Near each end of a robot's track, a proximity switch under the carriage must be tripped to stop the drive. This part trips it.

Heights are from the top of a steel bar that runs along the track:

- The bar's vertical side has two M6 threads, 320 mm apart and 12.5 below its top.
- The switch looks down from 20 mm above the bar's top. The middle of its face passes 45 mm out from the bar's side. It detects steel within 20 mm.
- The switch must act 310 mm before the buffers touch, and stay on through their 75 mm stroke. As they touch, the middle of its face is 105 mm past the middle between the threads, toward the track's end.
- A beam lies 25 below the bar's top and juts out under the fixing face. The bar is stitch welded to it in that corner.
- The carriage's guide blocks pass 9.5 above the bar's top, and reach 13 mm out from its side.
- Indoors; no load but a knock in cleaning. 120 a year.

What matters is a flat steel strip at the right height for 385 mm of travel. An unequal angle, 60 x 30 x 5 in S235, does it with one saw cut at each end, two drilled holes and a chamfer.

The 30 mm leg lies against the bar and the 60 mm leg reaches out under the switch, past the middle of its face by 15 mm. With the 6.6 mm holes 19.5 below the top face, that face stands 7 above the bar. The gap to the switch is then 13 mm, well within its 20 mm range and wide enough not to touch. The guide blocks clear the top face by only 2.5 mm, so it can't stand much higher. The lower edge ends 2 mm above the beam.

Left square, that edge would foul the stitch welds between bar and beam: one with 4 mm legs stands 2 mm too high, and would hold the cam off the bar. So the lower edge has a 4 mm x 45 degree chamfer along its whole length, on the side that lies against the bar. It starts 6 mm above the beam. A rolled leg can be 1 mm over size and the holes have 0.3 mm of play, which still leaves 4.7 mm for the weld; a 3 mm chamfer would leave 3.7 and could touch.

At 410 mm the cam covers the 310 and the 75, with 25 to spare. The holes are 320 apart, so both ends are held and the strip can't swing toward the switch.

CAD program (build123d, mm):

```python
"""Limit cam, drawn upside down: z = 0 is its top face, y = 0 the face against the bar, and x runs along the bar from the cam's middle."""

import math
from collections import namedtuple
from build123d import *

PX = (1, 0, 0)
PY = (0, 1, 0)
NY = (0, -1, 0)
PZ = (0, 0, 1)
CLEARANCE = {3: 3.4, 4: 4.5, 5: 5.5, 6: 6.6, 8: 9, 10: 11, 12: 13.5, 16: 17.5, 20: 22}
COUNTERBORE = {3: 6.5, 4: 8, 5: 10, 6: 11, 8: 15, 10: 18, 12: 20, 16: 26, 20: 33}
ON_TOP, BELOW = (Align.CENTER, Align.CENTER, Align.MIN), (Align.CENTER, Align.CENTER, Align.MAX)
Holes = namedtuple("Holes", "at out d depth kind size sink pitch through", defaults=(False,))
Seat = namedtuple("Seat", "at out d depth lead", defaults=(0,))
Pad = namedtuple("Pad", "at out corners stock", defaults=(12,))
Window = namedtuple("Window", "at out corners depth")
Rebate = namedtuple("Rebate", "at out inner d depth")


def clear(at, out, size, depth, sink=0):
    """Screw holes; at is where the heads bear, at the foot of a counterbore that is sink high."""
    return Holes(at, out, CLEARANCE[size], depth, "drill", size, sink, 0)


def polar(radius, angle):
    return radius * math.cos(math.radians(angle)), radius * math.sin(math.radians(angle))


def across(at, out):
    """The plane through at, square to an axis; sketches on it are in (x, y), (x, z) or (y, z)."""
    return Plane(at, *((PX, PZ) if out[2] else (PX, NY) if out[1] else (PY, PX)))


def hull(corners, grow=0):
    """The face inside a band laid anticlockwise round the circles (u, v, radius)."""
    circles = [(Vector(u, v), r + grow) for u, v, r in corners]
    if len(circles) == 1:
        return Face(Wire.make_circle(circles[0][1], Plane(circles[0][0])))
    pairs = list(zip(circles, circles[1:] + circles[:1]))
    normals = [math.degrees(math.atan2((q - p).Y, (q - p).X) - math.acos((r - s) / (q - p).length)) for (p, r), (q, s) in pairs]
    edges = []
    for k, ((p, r), (q, s)) in enumerate(pairs):
        wrap = (normals[k] - normals[k - 1]) % 360
        edges.append(Edge.make_three_point_arc(*(p + Vector(polar(r, normals[k] - wrap * part)) for part in (1, 0.5, 0))))
        edges.append(Edge.make_line(p + Vector(polar(r, normals[k])), q + Vector(polar(s, normals[k]))))
    return Face(Wire(edges))


def broken(outline):
    """The outline with each corner (u, v, chamfer) broken."""
    points = []
    for k, (u, v, *size) in enumerate(outline):
        if size and size[0]:
            for a, b, *_ in (outline[k - 1], outline[(k + 1) % len(outline)]):
                part = size[0] / math.hypot(a - u, b - v)
                points.append((u + (a - u) * part, v + (b - v) * part))
        else:
            points.append((u, v))
    return points


def polygon(outline):
    return Face(Wire.make_polygon(broken(outline)))


def turn(outline, at=(0, 0, 0), out=PZ, mode=Mode.ADD):
    """Revolves an outline of (radius, height) about the axis out."""
    plane = Plane(at, z_dir=out)
    revolve(Plane(at, plane.x_dir, -plane.y_dir) * polygon(outline), Axis(at, out), mode=mode)


def sleeve(bore, outside, z0, z1, lead=0):
    """The outline of a plain ring."""
    return [(bore / 2, z0, lead), (outside / 2, z0, lead), (outside / 2, z1, lead), (bore / 2, z1, lead)]


def prism(face, at, out, length, mode=Mode.ADD):
    extrude(across(at, out) * face, length, dir=out, mode=mode)


def machine(features):
    """Cuts faces, windows, seats and holes into the part that is being built."""
    for f in features:
        if isinstance(f, Pad):
            prism(hull(f.corners), f.at, f.out, f.stock, Mode.SUBTRACT)
        elif isinstance(f, Window):
            prism(hull(f.corners), f.at, f.out, -f.depth, Mode.SUBTRACT)
        elif isinstance(f, Rebate):
            turn(sleeve(f.inner, f.d, -f.depth, 0), f.at, f.out, Mode.SUBTRACT)
        elif isinstance(f, Seat):
            r = f.d / 2
            turn([(0, 0), *([(r + f.lead, 0), (r, -f.lead)] if f.lead else [(r, 0)]), (r, -f.depth), (0, -f.depth)], f.at, f.out, Mode.SUBTRACT)
        else:
            with Locations(*(Plane(p, z_dir=f.out) for p in f.at)):
                Cylinder(f.d / 2, f.depth + 3 * f.pitch, align=BELOW, mode=Mode.SUBTRACT)
                if f.kind == "tap":
                    Cylinder(f.size / 2, f.depth, align=BELOW, mode=Mode.SUBTRACT)
                if f.sink:
                    Cylinder(COUNTERBORE[f.size] / 2, f.sink, align=ON_TOP, mode=Mode.SUBTRACT)


BEAM = 80
BEAM_Z = 85
BEAM_TOP = BEAM_Z + BEAM
BAR_T = 25
RAIL_Z = BEAM_TOP + BAR_T
CAM_LONG = 410
CAM_W = 60
CAM_H = 30
CAM_T = 5
CAM_CHAMFER = 4  # on the lower edge, clear of the stitch welds between bar and beam
CAM_Z = RAIL_Z + 7
CAM_HOLES = (-160, 160)
CAM_SCREWS = clear([(x, CAM_T, CAM_Z - RAIL_Z + BAR_T / 2) for x in CAM_HOLES], PY, 6, CAM_T)
section = polygon([(0, 0), (CAM_W, 0), (CAM_W, CAM_T), (CAM_T, CAM_T), (CAM_T, CAM_H), (0, CAM_H, CAM_CHAMFER)])
length = CAM_LONG
cuts = [CAM_SCREWS]

with BuildPart() as bar:
    prism(section, (-length / 2, 0, 0), PX, length)
    machine(cuts)

result = bar.part
```
